A motor driver board, 140 × 50 mm with screw holes at (±66, ±21) mm and pins on its underside, has to be mounted on a robot's thigh, where the only supports are four M3 posts at (±15, ±18). Level with the posts' tops is the datum: the heads of two pivot screws, 10 mm across, rise 3 mm above it at x = -50 and 1 mm at x = 55 on one leg, and 3 mm at x = 50 and 1 mm at x = -55 on the other leg, while a swinging metal cheek passes 2 mm below. An M3 post for a cable clamp must also stand at the middle of one long side, 29.5 mm from the centreline; the load is the 0.1 kg board and the tug of its leads, and four are needed a year.

The posts are only 30 mm apart and the board's holes are 132 mm apart, so something has to carry the board out over its ends. I make it a 6 mm plate of the board's own outline, printed in ABS with its flat underside on the bed.

The two pivot screw heads rise into the plate's thickness, so it has openings there. Three windows, 36 by 26 mm, lie symmetrically at the middle and 43 mm to each side. The outer two clear the heads on either leg, which lets one shape serve both. Nothing projects below the posts' tops except one screw head.

Four 7 mm bosses lift the board by 4 mm, so its pins stay off the plate. Their pilots run through boss and plate and take 2.9 mm thread-forming screws. The cable clamp's post stands on a 9 mm wide ear with a 3.4 mm hole, in the full thickness of the plate, so a tug on the leads ends in the tray and not in the board's terminals.

The part in CadQuery (millimetres):

```python
"""Driver tray."""

import cadquery as cq

M3_CLEAR = 3.4
ST29_PILOT = 2.3


def four(x, y):
    return [(i * x, j * y) for i in (-1, 1) for j in (-1, 1)]


DRIVER_L, DRIVER_W, DRIVER_SCREWS = 140, 50, four(66, 21)
TRAY_T = 6
TRAY_BOSS = 4
TRAY_SCREWS = four(15, 18)
TRAY_EAR = (0, 29.5)
TRAY_EAR_D = 9


def rod(d, z0, z1, at):
    return cq.Workplane("XY", origin=(0, 0, z0)).pushPoints(at).circle(d / 2).extrude(z1 - z0)


tray = (
    cq.Workplane("XY")
    .box(DRIVER_L, DRIVER_W, TRAY_T, centered=(True, True, False))
    .edges("|Z")
    .fillet(4)
)
tray = tray.union(rod(7, TRAY_T, TRAY_T + TRAY_BOSS, DRIVER_SCREWS))

ear = (
    cq.Workplane("XY")
    .box(TRAY_EAR_D, TRAY_EAR[1], TRAY_T, centered=(True, False, False))
    .union(rod(TRAY_EAR_D, 0, TRAY_T, [TRAY_EAR]))
)
tray = tray.union(ear)

window = cq.Sketch().rect(36, 26).vertices().fillet(6).reset()
windows = (
    cq.Workplane("XY")
    .pushPoints([(-43, 0), (0, 0), (43, 0)])
    .placeSketch(window)
    .extrude(TRAY_T)
)

result = (
    tray.cut(windows)
    .cut(rod(ST29_PILOT, 0, TRAY_T + TRAY_BOSS, DRIVER_SCREWS))
    .cut(rod(M3_CLEAR, 0, TRAY_T, TRAY_SCREWS + [TRAY_EAR]))
)
```
